Half of the housing for a robot's wheel drive. Datum: z is the wheel's axis, outward; the halves meet at z 0; x is forward.
- A 7 mm wheel shaft leaves here, its 9 mm collar thrusting at z 8.8. The wheel puts 20 N on it at z 24; the other half steadies it near z −7.
- A fixed steel pin, 2 mm, stands square at x −11.5 and ends at z 10.7.
- Gears 18.7 mm across turn on both axes.
- Motor 20 × 15 × 25, axis along x, front at x −28, flats facing ±z. A boss on its front, 6 mm across and 1.6 mm long, points into the housing round the motor's shaft. An elastic strap from behind catches at x −35.
- Pegs of 1.4 mm enter at (8.2, ±8.2). Screws of 2.2 mm pass at (−25, ±6), through a bracket lying at z 10.
- Pockets 1.9 × 2.8 in the robot's base, at x 2.5 and −44, z 1.25, have floors at y −13.4; a board rests at y 13.4.
- The wheel's hub ends at z 13.5.
- One shape fits both sides, turned over about x. 40,000 a year.

The parting plane runs through the motor's axis, so this half is an open tray with half a motor cradle. It moulds in ABS without slides. Walls are 1.2 mm, but 1 mm at the cradle's round sides.

The wheel's 20 N at z 24 puts about 36 N on the shaft's bearing. The floor alone would be a short bearing, so a boss 1.6 mm high lengthens the bore. About 2.5 mm then carries, at 36 / (7 × 2.5) = 2 MPa. The bore is 7.2 mm.

The steel pin is pressed 1.9 mm deep into a hole of 1.98 mm, to the floor of its seat, and stands there while the gears are stacked.

Lugs of 1.6 × 2.5 mm reach 13.4 mm both up and down. Either set can stand in the base while the other carries the board, so one shell serves left and right. A ramped hook on the cradle lets the strap slide on and then holds it.

The part in CadQuery (millimetres):

```python
"""Outer gearbox shell."""

import math
import cadquery as cq

DRAFT, BORE_DRAFT = 1, 0.6
LEAN = math.tan(math.radians(DRAFT))
PIN_D = 2  # the layshaft, a fixed ISO 2338 dowel
PIN_PRESS = PIN_D - 0.02
NO2_CLEAR = 2.4
TYRE_D = 68
AXLE_Z = TYRE_D / 2
SHAFT_D = 7
SHAFT_PLAY = 0.1
ROOT_R = 0.5
LEAD_IN = 0.3
CASE_H, CASE_NOSE, CASE_REAR, CASE_R, CASE_WALL = 22.4, 11.2, -28, 5, 1.2
OUTER_DEEP = 10
CRADLE_END, CRADLE_PLAY = -47, 0.1
EAR_X, EAR_D, EAR_T, EAR_HOLE = 13.2, 5.6, 1.3, 2.4
CASE_SCREW_X = -25
CASE_SCREW_Y = 6
CASE_BOSS_D = 5
PEG_AT = 8.2
PEG_D = 1.4
PEG_PLAY = 0.15
PEG_BOSS_D = 3.4
HOOK_X, HOOK_L, HOOK_W, HOOK_H = -35, 3, 4, 0.8
LAYSHAFT_L = 18
LAYSHAFT_ROOM = 0.6
PIN_Z = -7.9
PIN_BOSS_D = 4.4
LAYSHAFT_Z = PIN_Z + LAYSHAFT_ROOM
LUG_X = (2.5, -44)
LUG_T = 1.6
LUG_W = 2.5
BEARING_D, BEARING_H = 9.6, 1.6
MODULE = 0.5
PINION_N = 10
GEAR_N = 36
LAYSHAFT_X = -MODULE * (PINION_N + GEAR_N) / 2
MOTOR_D, MOTOR_FLATS, CAN_L, END_CAP_L = 20, 15, 20, 5
MOTOR_L = CAN_L + END_CAP_L
MOTOR_BOSS_D = 6
BOARD_T = 1.6
CONTROL_TOP = 49
LUG_REACH = CONTROL_TOP - BOARD_T - AXLE_Z


def both_sides(points):
    return [(x, s * y) for x, y in points for s in (1, -1)]


CASE_SCREWS = both_sides([(CASE_SCREW_X, CASE_SCREW_Y)])
PEGS = both_sides([(PEG_AT, PEG_AT)])


def double_flat(d, side):
    """A rod along the motor axis, trimmed to a side view in XZ."""
    rod = cq.Workplane("YZ", origin=(CRADLE_END, 0, 0)).circle(d / 2).extrude(MOTOR_L)
    return cq.Workplane("XZ").polyline(side).close().extrude(d, both=True).intersect(rod)


def case_outline(inset):
    rear, nose = CASE_REAR + inset, CASE_NOSE - inset
    half, r = CASE_H / 2 - inset, CASE_R - inset
    return (
        cq.Workplane("XY")
        .moveTo(rear, -half)
        .lineTo(nose - r, -half)
        .tangentArcPoint((r, r))
        .lineTo(nose, half - r)
        .tangentArcPoint((-r, r))
        .lineTo(rear, half)
        .close()
    )


def shell_body(deep, way):
    """What both shells share: gear tray, motor cradle, strap hook, ear and bosses. way: 1 above the parting, -1 below."""
    cradle_flat = MOTOR_FLATS / 2 + CRADLE_PLAY + CASE_WALL
    tray = case_outline(0).extrude(deep, taper=DRAFT).faces(">Z").edges("not <X").fillet(0.8)
    hollow = case_outline(CASE_WALL).extrude(deep - CASE_WALL, taper=DRAFT).faces(">Z").edges().fillet(0.3)

    # The cradle's open end and the face that the motor bears on lean for the mould
    top = cradle_flat - 0.01
    end, root = CRADLE_END + 0.01, CASE_REAR + CASE_WALL / 2
    cradle = double_flat(CASE_H - 0.2, [(end, 0), (root, 0), (root, top), (end + LEAN * top, top)])
    flat = MOTOR_FLATS / 2 + CRADLE_PLAY
    room = double_flat(
        MOTOR_D + 2 * CRADLE_PLAY,
        [
            (CRADLE_END, -flat),
            (CASE_REAR + LEAN * (MOTOR_FLATS / 2 + flat), -flat),
            (CASE_REAR + LEAN * (MOTOR_FLATS / 2 - flat), flat),
            (CRADLE_END, flat),
        ],
    )

    hook = (
        cq.Workplane("XZ")
        .polyline([
            (HOOK_X - HOOK_L, cradle_flat - 0.1),
            (HOOK_X, cradle_flat - 0.1),
            (HOOK_X, cradle_flat + HOOK_H),
            (HOOK_X - 0.8, cradle_flat + HOOK_H),
        ])
        .close()
        .extrude(HOOK_W / 2, both=True)
    )
    ear = (
        cq.Workplane("XY")
        .moveTo(CASE_NOSE - CASE_WALL / 2, -EAR_D / 2)
        .lineTo(EAR_X, -EAR_D / 2)
        .threePointArc((EAR_X + EAR_D / 2, 0), (EAR_X, EAR_D / 2))
        .lineTo(CASE_NOSE - CASE_WALL / 2, EAR_D / 2)
        .close()
        .moveTo(EAR_X, 0)
        .circle(EAR_HOLE / 2)
        .extrude(EAR_T)
    )
    screw_bosses = (
        cq.Workplane("XY").pushPoints(CASE_SCREWS).circle(CASE_BOSS_D / 2)
        .extrude(deep - CASE_WALL, taper=-BORE_DRAFT)
    )
    peg_bosses = (
        cq.Workplane("XY").pushPoints(PEGS).circle(PEG_BOSS_D / 2)
        .extrude(deep - CASE_WALL, taper=-BORE_DRAFT)
    )
    motor_boss = (
        cq.Workplane("YZ", origin=(CASE_REAR, 0, 0))
        .circle(MOTOR_BOSS_D / 2 + CRADLE_PLAY / 2)
        .extrude(2 * CASE_WALL, both=True)
    )

    body = (
        tray.cut(hollow)
        .union(cradle)
        .cut(room)
        .union(hook)
        .union(ear)
        .union(screw_bosses)
        .union(peg_bosses)
        .cut(motor_boss)
    )
    return body if way > 0 else body.mirror("XY")


seats = (
    cq.Workplane("XY", origin=(0, 0, OUTER_DEEP))
    .circle(BEARING_D / 2)
    .moveTo(LAYSHAFT_X, 0)
    .circle(PIN_BOSS_D / 2)
    .extrude(BEARING_H, taper=10)
)
shell = shell_body(OUTER_DEEP, 1).union(seats).faces(">Z").edges().fillet(ROOT_R)

lug_root = (CASE_H - CASE_WALL) / 2
lugs = (
    cq.Workplane("XY")
    .pushPoints(both_sides([(x, (LUG_REACH + lug_root) / 2) for x in LUG_X]))
    .rect(LUG_T, LUG_REACH - lug_root)
    .extrude(LUG_W)
)
shell = shell.union(lugs)

shell = (
    shell.copyWorkplane(cq.Workplane("YX", origin=(0, 0, OUTER_DEEP - CASE_WALL)))
    .pushPoints([(0, 0)])
    .cskHole(SHAFT_D + 2 * SHAFT_PLAY, SHAFT_D + 0.8, 90)
)
# The layshaft is pressed to the floor of its seat, and stands square for the gears
shell = (
    shell.copyWorkplane(cq.Workplane("YX", origin=(LAYSHAFT_X, 0, OUTER_DEEP - CASE_WALL)))
    .pushPoints([(0, 0)])
    .cskHole(PIN_PRESS, PIN_PRESS + 2 * LEAD_IN, 90, depth=LAYSHAFT_Z + LAYSHAFT_L + CASE_WALL - OUTER_DEEP)
)

screw_holes = (
    cq.Workplane("YX", origin=(0, 0, OUTER_DEEP))
    .pushPoints([(y, x) for x, y in CASE_SCREWS])
    .circle(NO2_CLEAR / 2)
    .extrude(OUTER_DEEP, taper=-BORE_DRAFT)
)
peg_holes = (
    cq.Workplane("XY")
    .pushPoints(PEGS)
    .circle((PEG_D + PEG_PLAY) / 2)
    .extrude(OUTER_DEEP - CASE_WALL, taper=BORE_DRAFT)
)
shell = shell.cut(screw_holes).cut(peg_holes)
shell = (
    shell.copyWorkplane(cq.Workplane("YX"))
    .pushPoints([(y, x) for x, y in PEGS])
    .cskHole(PEG_D, PEG_D + PEG_PLAY + 2 * LEAD_IN, 90, depth=2 * LEAD_IN)
)

result = shell
```
